Two padded rests support the rider's calves on either side of a wheelchair's central leg rest. The leg rest is an aluminium column, 100 mm wide and 62 mm deep, with 4 mm side walls and an open back that lets a hand reach in. Each side wall has two 5.5 mm screw holes, one above the other, 50 mm apart and 50 mm behind the column's front face. Each pad has a flat back about 155 mm tall and 110 mm wide. That back must lie 28 mm behind the column's front face, with its middle 118 mm from the column's centreline. Design the part that holds one pad to the column. A lower leg of 8 kg in a 2 g drop pushes it back with 160 N. Six hundred a year are needed for left and right together.

An angle does this with one bend: a flange lies along the column's side, and a wing stands out behind the pad. The wing's front face is set 28 mm behind the column's front, and it reaches 153 mm from the centreline, past the pad's middle, so the pad is backed where the calf presses.

The part is 90 mm tall and 3 mm thick. The push acts 67 mm out from the flange, which gives 160 × 67/135 = 79 MPa at the bend, low for S355.

Two 5.5 mm holes, 50 mm apart, take M5 screws with nuts inside the open column. They lie evenly about mid-height, so the same bracket turned over fits the other side. It is laser cut, bent round a 4 mm radius and powder coated; the pad is bonded on.

The part in FreeCAD (millimetres):

```python
"""Calf bracket.

x runs rearward from 32 mm behind the column's front face, y up from the bracket's mid-height,
z outward from the column's centreline.
"""

import math
import FreeCAD as App
import Part
from FreeCAD import Vector

CLEARANCE = {3: 3.4, 4: 4.5, 5: 5.5, 6: 6.6, 8: 9, 10: 11}  # ISO 273
COLUMN_W = 100
COLUMN_REAR = 30
CALF_Z, BRACKET_T = 118, 3
CALF_SCREWS = [(18, d) for d in (-25, 25)]

half = COLUMN_W / 2
front = -4
end = CALF_Z + 35
width = 90
inner = 4  # bend radii
outer = inner + BRACKET_T

# The edge of the bent sheet, with both bends about one centre
cx, cz = front + outer, half + outer
diagonal = math.sqrt(0.5)


def at(x, z):
    return Vector(x, -width / 2, z)


def line(a, b):
    return Part.LineSegment(a, b).toShape()


def bend(radius):
    return Part.Arc(
        at(cx, cz - radius),
        at(cx - radius * diagonal, cz - radius * diagonal),
        at(cx - radius, cz),
    ).toShape()


profile = Part.Wire([
    line(at(COLUMN_REAR, half), at(cx, half)),
    bend(outer),
    line(at(front, cz), at(front, end)),
    line(at(front, end), at(front + BRACKET_T, end)),
    line(at(front + BRACKET_T, end), at(front + BRACKET_T, cz)),
    bend(inner),
    line(at(cx, half + BRACKET_T), at(COLUMN_REAR, half + BRACKET_T)),
    line(at(COLUMN_REAR, half + BRACKET_T), at(COLUMN_REAR, half)),
])
bracket = Part.Face(profile).extrude(Vector(0, width, 0))

for x, y in CALF_SCREWS:
    hole = Part.makeCylinder(CLEARANCE[5] / 2, BRACKET_T + 2, Vector(x, y, half - 1))
    bracket = bracket.cut(hole)

result = bracket
Part.show(result)
```
